How a thruster is held on its arm is yours to design, and the crew must be able to free it on a boat with hand tools. The thruster's housing has a waist of 68 diameter, 41 long, between shoulders of 70. One shoulder belongs to a plate that is screwed on afterwards, so the holder can be slipped on first. The arm is a plate 6 thick whose mid-plane contains the thruster's axis. Its end stands 40 from the axis, and it has M6 clearance holes at 55 and 86.

The loads are 27 N of thrust along the axis, either way, and 0.57 N m of motor torque. People will also lift the vehicle by its thrusters, which puts 175 N along the axis. A fork on the thruster's duct, 15 wide inside, straddles the arm side of the holder at 60 to 67 from the axis. It all sits in sea water. Twenty a year.

A slit collar with two ears grips the housing and bolts to the arm with the same screws. It is 2.5 mm 316 sheet, cut by laser, with the ears bent first and the collar rolled last.

The band is 40 wide in the 41 mm waist, so the shoulders carry the axial loads and friction needn't. The collar wraps 324 degrees, and 175 N on a 1 mm shoulder is 175 / 195 = 0.9 MPa. Friction only has to hold the torque, 0.57 / 0.034 = 17 N at the surface.

The long ear lies on the arm and takes both screws. The short ear takes only the inner one and stands 1.5 off the arm. That gap must stay open, so that the inner screw squeezes the housing. The short ear begins to yield at 205 x 41.7 / 22.7 = 380 N on that screw, and an M6 screw at its usual torque pulls over 5 kN, which would fold the ear onto the arm. 380 N is plenty: at a friction of 0.15 the pull fades round the collar, which then holds 380 x (1 - 1 / e^(0.15 x 5.65)) = 217 N at the surface in its weaker direction, against 17 N. So the inner screw gets a lock nut, drawn only until the collar sits tight, with the gap still open. Arm and ears measure 12.5 across and fit the fork. Two screws free the thruster, with the collar still on it.

CAD program (FreeCAD, mm):

```python
"""Clamp band. A slit collar: the long ear is bolted to the arm, and the short one is drawn towards it to grip the can."""

import math
import FreeCAD as App
import Part
from FreeCAD import Vector

Y, Z = Vector(0, 1, 0), Vector(0, 0, 1)
CLEAR = {3: 3.4, 4: 4.5, 5: 5.5, 6: 6.6, 8: 9}  # clearance holes, ISO 273
WAIST_D = 68
ARM_T = 6
BAND_W, BAND_T, BAND_BEND, BAND_TURN = 40, 2.5, 2.5, 72
BAND_ENDS, BAND_HOLES, BAND_SLIT = (100, 66), (-86, -55), 1.5  # the slit must stay open, so that the inner screw squeezes the can
BAND_SWING, BAND_COS, BAND_SIN = WAIST_D / 2 + BAND_T + BAND_BEND, math.cos(math.radians(BAND_TURN)), math.sin(math.radians(BAND_TURN))
BAND_FLATS = [(BAND_SWING * BAND_COS - ARM_T / 2 - gap - BAND_T - BAND_BEND) / BAND_SIN for gap in (0, BAND_SLIT)]
BAND_EARS = [end - BAND_SWING * BAND_SIN - flat * BAND_COS for end, flat in zip(BAND_ENDS, BAND_FLATS)]
BAND_RUN = [BAND_EARS[0], (BAND_TURN, BAND_BEND), BAND_FLATS[0], (-180 - 2 * BAND_TURN, WAIST_D / 2), BAND_FLATS[1], (BAND_TURN, BAND_BEND), BAND_EARS[1]]


def turned(vector, angle):
    return App.Rotation(Z, angle).multVec(vector)


def strip_section(start, heading, run, thickness):
    """The edge of a bent strip. run: lengths of flats, and (angle to the left, inner radius); the metal lies left of start."""
    here, way, steps = Vector(start), turned(Vector(1, 0, 0), heading), []
    for item in run:
        left = turned(way, 90)
        if isinstance(item, tuple):
            angle, radius = item
            centre = here + left * (radius + thickness if angle > 0 else -radius)
            marks = [(centre + turned(here - centre, a), turned(left, a)) for a in (0, angle / 2, angle)]
            way = turned(way, angle)
        else:
            marks = [(here, left), (here + way * item, left)]
        steps.append(marks)
        here = marks[-1][0]
    sides = []
    for side in (0, thickness):
        edges = []
        for marks in steps:
            points = [p + n * side for p, n in marks]
            curve = Part.Arc(*points) if len(points) == 3 else Part.LineSegment(*points)
            edges.append(curve.toShape())
        sides.append(edges)
    first, last = [Part.makeLine(p, p + n * thickness) for p, n in (steps[0][0], steps[-1][-1])]
    return Part.Face(Part.Wire(sides[0] + [last] + sides[1][::-1] + [first]))


section = strip_section((-BAND_ENDS[0], ARM_T / 2, -BAND_W / 2), 0, BAND_RUN, BAND_T)
band = section.extrude(Vector(0, 0, BAND_W))
for x in BAND_HOLES:
    band = band.cut(Part.makeCylinder(CLEAR[6] / 2, WAIST_D, Vector(x, -WAIST_D / 2, 0), Y))

result = band
Part.show(result)
```
